Background: a domed lid of 0.46 mm stainless sheet, crown radius 550 mm, is lifted off a lunch bowl with two fingers. It weighs about 80 g. It needs something to hold.

- When the carrier is shut, two 2.5 mm wires lie over the lid, parallel, with 15.9 mm between them. The handle must stand between them, even if the lid is put on a few degrees out of line.
- Clamping feet press on the lid from 29 mm either side of its centre, along the wires.
- A carrying grip passes 34 mm above the crown, and fingers need 22 mm below it.
- No holes through the lid, and nothing that scratches or holds dirt.
- Washing at 70 °C.
- 100,000 a year.

The free space is a slot about 58 mm long, 15.9 mm wide and 12 mm high. An arch of 304 strip, 52 × 9 mm and 9.2 mm high, fits it, with 3 mm to spare before the feet at each end. Its 9 mm width lets the lid sit about 10° out of line before the arch meets a wire.

Strip of 0.76 mm leaves 8.4 mm under the arch for the fingertips. The top is nearly flat and the sides slope at 58°, with a 7 mm inside radius at the shoulders, which is kind to the fingers.

Spot welding avoids holes in the lid. Each foot is about 5.6 mm long, enough for two spots at 21 and 24 mm from the centre, and is tilted 2.3° to lie on the dome. The ends are rounded. A progressive die makes it, and barrel polishing takes off the edges.

The model, in CadQuery:

```python
"""Lid handle."""

from math import copysign, cos, radians, sin
import cadquery as cq

DOME_R = 550
HANDLE_T, HANDLE_L, HANDLE_W, HANDLE_H = 0.76, 52, 9, 9.2
HANDLE_CROWN, HANDLE_SLOPE, HANDLE_FOOT = 5, 58, 2.3
HANDLE_CROWN_R, HANDLE_CORNER_R, HANDLE_FOOT_R = 70, 7, 2.5
WELD_D, WELD_DENT, HANDLE_WELDS = 1.6, 0.08, (21, 24)
CROWN_FLAT, LAND = 3, 1  # half the flat that a crowned strip is carried by in its die, and the flat between two bends


def reach(place, runs, t):
    """Where the runs end, and the way that they point there."""
    x, z, angle = place
    for run in runs:
        if isinstance(run, tuple):
            r = copysign(run[1] + t / 2, run[0])
            turned = angle + radians(run[0])
            x += r * (sin(turned) - sin(angle))
            z += r * (cos(angle) - cos(turned))
            angle = turned
        else:
            x += run * cos(angle)
            z += run * sin(angle)
    return x, z, angle


def side(place, shift):
    """The point that lies shift to the left of the sheet's middle."""
    x, z, angle = place
    return x - shift * sin(angle), z + shift * cos(angle)


def section(place, runs, t):
    steps = []
    for run in runs:
        bend = isinstance(run, tuple)
        half = (run[0] / 2, run[1]) if bend else run / 2
        end = reach(place, [run], t)
        steps.append((bend, place, reach(place, [half], t), end))
        place = end

    outline = cq.Workplane("XZ").moveTo(*side(steps[0][1], t / 2))
    for bend, _, middle, end in steps:
        if bend:
            outline = outline.threePointArc(side(middle, t / 2), side(end, t / 2))
        else:
            outline = outline.lineTo(*side(end, t / 2))
    outline = outline.lineTo(*side(place, -t / 2))
    for bend, start, middle, _ in reversed(steps):
        if bend:
            outline = outline.threePointArc(side(middle, -t / 2), side(start, -t / 2))
        else:
            outline = outline.lineTo(*side(start, -t / 2))
    return outline.close()


HANDLE_START = (0, HANDLE_H - HANDLE_T / 2, 0)
ARCH = [CROWN_FLAT, (-HANDLE_CROWN, HANDLE_CROWN_R), LAND, (HANDLE_CROWN - HANDLE_SLOPE, HANDLE_CORNER_R)]
ANKLE = (HANDLE_SLOPE - HANDLE_FOOT, HANDLE_FOOT_R)
ANKLE_Z = HANDLE_T / 2 - (HANDLE_WELDS[0] - 1) ** 2 / (2 * DOME_R)
HANDLE = [*ARCH, (reach(HANDLE_START, [*ARCH, ANKLE], HANDLE_T)[1] - ANKLE_Z) / sin(radians(HANDLE_SLOPE)), ANKLE]
ANKLE_END = reach(HANDLE_START, HANDLE, HANDLE_T)
HANDLE_SOLE = HANDLE_L / 2 - ANKLE_END[0]

handle = (
    section(HANDLE_START, [*HANDLE, HANDLE_SOLE + 1], HANDLE_T)
    .extrude(HANDLE_W / 2, both=True)
    .intersect(cq.Workplane("XY").slot2D(HANDLE_L, HANDLE_W).extrude(HANDLE_H, both=True))
)
for x in HANDLE_WELDS:  # marks of the spot welds
    weld = reach(ANKLE_END, [x - ANKLE_END[0]], HANDLE_T)
    weld_x, weld_z = side(weld, HANDLE_T / 2)
    plane = cq.Plane(origin=(weld_x, 0, weld_z), xDir=(0, 1, 0), normal=(-sin(weld[2]), 0, cos(weld[2])))
    handle = handle.cut(cq.Workplane(plane).circle(WELD_D / 2).extrude(WELD_DENT, both=True))

result = handle.mirror("YZ", union=True)
```
